- Two of these lie end to end in a 12 H7 channel. A pusher coming in at right angles drives them apart, and each one pushes a wedge ahead of it.
- Datum: the crossing of the channel's and pusher's axes. X runs outward along the rod, Y the way the pusher moves.
- Pusher: 11.7 mm in diameter, with flats at 25 degrees to Y. Released, its tip is at Y -4 and each flat starts 2.43 mm from the centre line. It advances 7.5 mm.
- Wedge: its flat back, 11.7 mm in diameter, starts at X 13.1.
- Load: 20 kN on the pusher's flat, friction included, of which 10.25 kN presses the rod sideways against the channel.
- The rods must not touch each other when released.
- Greased with MoS2, enclosed. 3,000 a year, left and right together.

The pusher's flat presses this rod sideways as well as outward, so it is guided closely: 11.97 mm in the 12 mm channel. At 13 mm long it spreads 10.25 kN over roughly 12 x 12 mm, about 70 MPa on the channel's wall.

One flat at 25 degrees to Y matches the pusher's. It meets the inner end at Y 1 and cuts 3.3 mm off the length at the front. Behind Y 1 the end stays square, 0.1 mm from the centre, so two released rods are 0.2 mm apart.

The outer end is ground square to push the wedge's back evenly. The shape is symmetrical above and below, so the same piece turned over serves the other side.

Sliding under 20 kN calls for hard faces: 100Cr6, turned, the flat milled, then hardened and ground on side, flat and outer end. The ends have 0.5 mm chamfers.

CAD program (build123d, mm):

```python
"""Cross rod. Z runs outward along it (the brief's X) from its inner end, 0.1 mm off the centre when released; X is the way the pusher moves (the brief's Y)."""

from math import radians, tan
from build123d import *

CHANNEL_D = 12  # H7
ROD_D, ROD_EDGE = CHANNEL_D - 0.03, 0.5  # guided closely
SLOPE = tan(radians(25))  # of the pusher's flats
CROSS_L = 13
CROSS_Y = 1
UP = (Align.CENTER, Align.CENTER, Align.MIN)


def rod(d, length, edge, *flats):
    """A chamfered rod standing on z = 0. Each flat is a plane, and all that lies before it is cut away."""
    with BuildPart() as part:
        Cylinder(d / 2, length, align=UP)
        chamfer(part.edges().filter_by(GeomType.CIRCLE), edge)
        for flat in flats:
            split(bisect_by=flat, keep=Keep.BOTTOM)
    return part.part


CROSS_FLAT = Plane((CROSS_Y, 0, 0), z_dir=(-SLOPE, 0, -1))

result = rod(ROD_D, CROSS_L, ROD_EDGE, CROSS_FLAT)
```
